The cradle holds up a breaker's spring toggle until a latch lets it go. Positions are in mm from its axis when latched, x toward the line end, y up.

- It is pressed on a shaft with a knurled 5 mm seat.
- Toggle links hang on a 4 mm pin at (−14.8, 17.1), pushing with up to 270 N.
- The toggle's knee, a 4.5 mm collar at (−7.6, −2.6), needs a stop on its line-end side.
- The latch's front face is at x −38, with its catching edge at y 0. Its bar is 2 mm thick and ends at y 5, with open room above for the cradle. It holds up to 85 N and must be pushed aside once freed, then kept back while the cradle is tripped.
- Tripping turns the cradle 24°, its latched end upward, against a 5 mm spacer at (8.3, 1.8). A second one at (−32.3, −19.3) stops it 2° past latching.
- A 5 mm reset pin drives it back, moving from (−25.4, 22.6) through (−32.3, 18.5), with the handle at OFF, to (−32.9, 18.0), a little past it.
- 50,000 a year.

Every job lies in one plane, so a single flat blank can do them all: hanger, knee stop, tail, reset cam and latch tip. It is 2.5 mm thick. The hanger pin presses with 270 / (4 × 2.5) = 27 N/mm², so strength is easy and wear is the issue. The steel is 16MnCr5, case-hardened at tip, arc and cam. The hub stays soft, so that the shaft's knurl can bite into its 4.94 mm hole.

The tip reaches 1.2 mm under the latch and slopes at 30°. At 85 N that gives 85 × tan 30° = 49 N to push the latch aside, far more than greased friction holds back.

Below the tip the end follows an arc about the axis, at a radius of some 39 mm. It ends 25° below the catching edge, more than the 24° of trip, so the latch rests on it all the while and can't drop in early. The part is barrel polished and blackened.

CAD program (OpenSCAD, mm):

```openscad
// Cradle. About its shaft: knee stop, stop tail, hanger boss, reset cam, latch tip and the arc that keeps the latch back.
//
// Tripped, it carries the hanger across the main springs' line, so that the knee folds wherever the handle is held.

$fn = 180;

function turn(point, angle) = [
    point.x * cos(angle) - point.y * sin(angle),
    point.x * sin(angle) + point.y * cos(angle)
];

CARRIER_AT = [-8, 40];
LEVER_AT = [-7, 54];
CRADLE_AT = [6.5, 59.5];
CRANK = turn([15, 0], -10);
LINK = 21;
LOWER_ANGLE = 112;
UPPER_ANGLE = 110;
CRANK_AT = CARRIER_AT + CRANK;
KNEE_AT = CRANK_AT + turn([LINK, 0], LOWER_ANGLE);
HANGER_AT = KNEE_AT + turn([LINK, 0], UPPER_ANGLE);
OPENING = 36;
TRIP_SWING = 24;
THROW = 14;
TRIPPED = 13;
RESET_PIN = turn([0, 30.5], 24);
CRADLE_T = 2.5;
PLAY = 0.15;
PIN_D = 4;
COLLAR_D = 4.5;
LEVER_PIN_D = 5;
CRADLE_HOLE = 4.94;
CARRIER_STOP = [31, 1.3];
SECTOR_END = 25;
SPACER_D = 5;
FRONT_SPACER = CARRIER_AT + turn(CARRIER_STOP + [0, SPACER_D / 2], OPENING);
LATCH_AT = [-32.5, 48.5];
ROCKER_T = 2;
LATCH_BITE = 1.1;
LATCH_SLOPE = 30;

function heading(way) = atan2(way.y, way.x);

function unit(v) = v / norm(v);

function xy(point, radius) = [point.x, point.y, radius];

// The arc that rounds corner p, on the way from a to b
function rounded(a, p, b, radius) =
    let (
        u = unit(a - p),
        v = unit(b - p),
        half = acos(u * v) / 2,
        centre = p + unit(u + v) * radius / sin(half),
        start = heading(p + u * radius / tan(half) - centre),
        sweep = (180 - 2 * half) * (cross(u, v) < 0 ? 1 : -1),
        steps = max(2, ceil(abs(sweep) * $fn / 360))
    )
    [for (i = [0 : steps]) centre + turn([radius, 0], start + sweep * i / steps)];

// A face through corners [x, y, radius of this corner].
module outline(corners) {
    n = len(corners);
    at = [for (c = corners) [c.x, c.y]];
    polygon([
        for (i = [0 : n - 1])
            each rounded(at[(i + n - 1) % n], at[i], at[(i + 1) % n], corners[i].z)
    ]);
}

knee = KNEE_AT - CRADLE_AT;
hanger = HANGER_AT - CRADLE_AT;
finger = [for (along = [2.8, -3.4]) knee + turn([along, -COLLAR_D / 2], UPPER_ANGLE)];
spacer = turn(FRONT_SPACER - CRADLE_AT, TRIP_SWING);
tail = [for (along = [-3.2, 3]) spacer + turn([along, SPACER_D / 2], heading(spacer))];

function reset_pin(k) =
    turn(LEVER_AT + turn(RESET_PIN, THROW - k * (2 * THROW - TRIPPED)) - CRADLE_AT, k * TRIP_SWING);

tripped = reset_pin(1);
midway = reset_pin(0.5);
off = reset_pin(0);

function cam_point(point, along, way) =
    point + turn([along, LEVER_PIN_D / 2 + 0.15], heading(way));

cam = [
    cam_point(tripped, -3, midway - tripped),
    cam_point(midway, 0, off - tripped),
    cam_point(off, 2.2, off - midway)
];
bite = [LATCH_AT.x + ROCKER_T / 2 - CRADLE_AT.x, 0];
slope = [for (run = [1, -LATCH_BITE - 0.1]) bite + [run, run * tan(LATCH_SLOPE)]];
heel = turn([-norm(slope[1]), 0], SECTOR_END);
bulge = turn(heel, -SECTOR_END / 2) * 1.015;

module cradle() {
    linear_extrude(CRADLE_T, center = true)
        difference() {
            outline([
                xy(finger[0], 1.2), xy(finger[1], 4), [5.1, -4.6, 5], [5, 2.6, 3],
                xy(tail[0], 0.8), xy(tail[1], 1.2),
                [4, 11.5, 2], [-4, 13, 6],
                [hanger.x + 2.5, hanger.y + 6.2, 4.8], [hanger.x - 5, hanger.y + 1.8, 4.8],
                [cam[0].x + 5, cam[0].y + 0.5, 3],
                xy(cam[0], 2.4), xy(cam[1], 5), xy(cam[2], 0.8),
                [cam[2].x - 2.6, cam[2].y, 1.6],
                [cam[0].x - 5.2, cam[0].y + 2.6, 4],
                [slope[0].x, 5.5, 2], xy(slope[0], 0.5), xy(slope[1], 0.3),
                xy(bulge, 38), xy(heel, 0.5), xy(heel * 0.82, 2),
                [-25, -7.5, 4], [-23.5, 0.6, 2.4], [hanger.x, -0.4, 12]
            ]);
            circle(d = CRADLE_HOLE);
            translate(hanger) circle(d = PIN_D + PLAY);
        }
}

cradle();
```
